- Front wheel of a robotic mower, hung on an arm at one side only. It rolls at 133 rpm and is dragged sideways when the mower turns.
- Datum: the wheel's middle plane, minus is toward the arm.
- The axle's centre is 30 mm above the lawn.
- Arm's face at -34.5. The axle between arm and bearings is 15 mm across.
- Two bearings, 8 x 22 x 7, at -8 to -1 and +1 to +8.
- A separate cover, 52.2 mm across, closes the open side flush at +22. Its three bosses lie on a 41 mm circle, reach to -2 and take 2.9 x 25 screws from the arm's side.
- Loads: 40 N downhill; 94 N forward against a kerb.
- Grass wraps round anything that turns. Grit and water.
- 4,000 a year.

A wide, smooth wheel sinks less into turf and drags sideways without tearing it. The tread is 60 mm across at its crown, 44 mm wide, and falls 1.3 mm toward the edges, so it pivots on its middle.

PA6-GF30 stands the kerb blows and the abrasion. The wheel is moulded hollow, open toward the cover, and parts at the crown.

A central tube holds the bearings on either side of a 2 mm shoulder. Their seats are 22.1 mm, and the bearings are bonded in, so the seats need no press fit. Worn bearings therefore go with the wheel.

On the arm's side the tube runs on to -33.5. That leaves a 1 mm gap at the arm and covers the axle, which keeps most grass off the axle and the bearing. The tube itself turns, though, and 11.5 mm of it, 30 mm across, lies open between wheel and arm. Long grass can wind on there and must be cut away when the mower is cleaned.

Three bosses meet the cover's at -2. Their screw heads are sunk 2.5 mm.

The model, in CadQuery:

```python
"""Caster wheel."""

import math
import cadquery as cq

CASTER_R = 30
CASTER_W = 44
ARM_Y = -34.5
CASTER_SCREW_R = 20.5


def slope(degrees):
    return math.tan(math.radians(degrees))


def peg(z0, z1, d, draft=0.5):
    """A round boss or pin, d across at z0, that narrows toward z1."""
    height = z1 - z0
    return cq.Solid.makeCone(d / 2, d / 2 - height * slope(draft), height, cq.Vector(0, 0, z0))


CASTER_SEAT = 8  # two 608 bearings, 8 x 22 x 7, one on each side of a shoulder


def caster_screws(shape):
    """The shape at each of the three screws."""
    return (
        cq.Workplane("XY")
        .polarArray(CASTER_SCREW_R, 0, 360, 3)
        .eachpoint(lambda loc: shape.moved(loc), useLocalCoordinates=True)
    )


half, edge, seat = CASTER_W / 2, CASTER_R - 1.3, 11.05  # the bearings are bonded in
wheel = (
    cq.Workplane("XZ")
    .moveTo(edge, 1 - half)
    .threePointArc((CASTER_R, 0), (edge, half - 1))
    .lineTo(edge - 1, half)
    .lineTo(26.3, half)
    .lineTo(25.9, 3 - half)
    .lineTo(14.9, 3 - half)
    .lineTo(13.9, CASTER_SEAT)
    .lineTo(11.4, CASTER_SEAT)
    .lineTo(seat, CASTER_SEAT - 0.6)
    .lineTo(seat, 1)
    .lineTo(9.5, 1)
    .lineTo(9.5, -1)
    .lineTo(seat, -1)
    .lineTo(seat, -CASTER_SEAT)
    .lineTo(11.6, -10)
    .lineTo(12.4, ARM_Y + 1)
    .lineTo(14.8, ARM_Y + 1)
    .lineTo(15, -half)
    .lineTo(edge - 1, -half)
    .close()
    .revolve(360, (0, 0), (0, 1))
    .union(caster_screws(peg(2 - half, -2, 7.8)))
    .cut(caster_screws(peg(-half, 2.5 - half, 6)))
    .cut(caster_screws(peg(-half, -2, 3.5)))
)

result = wheel
```
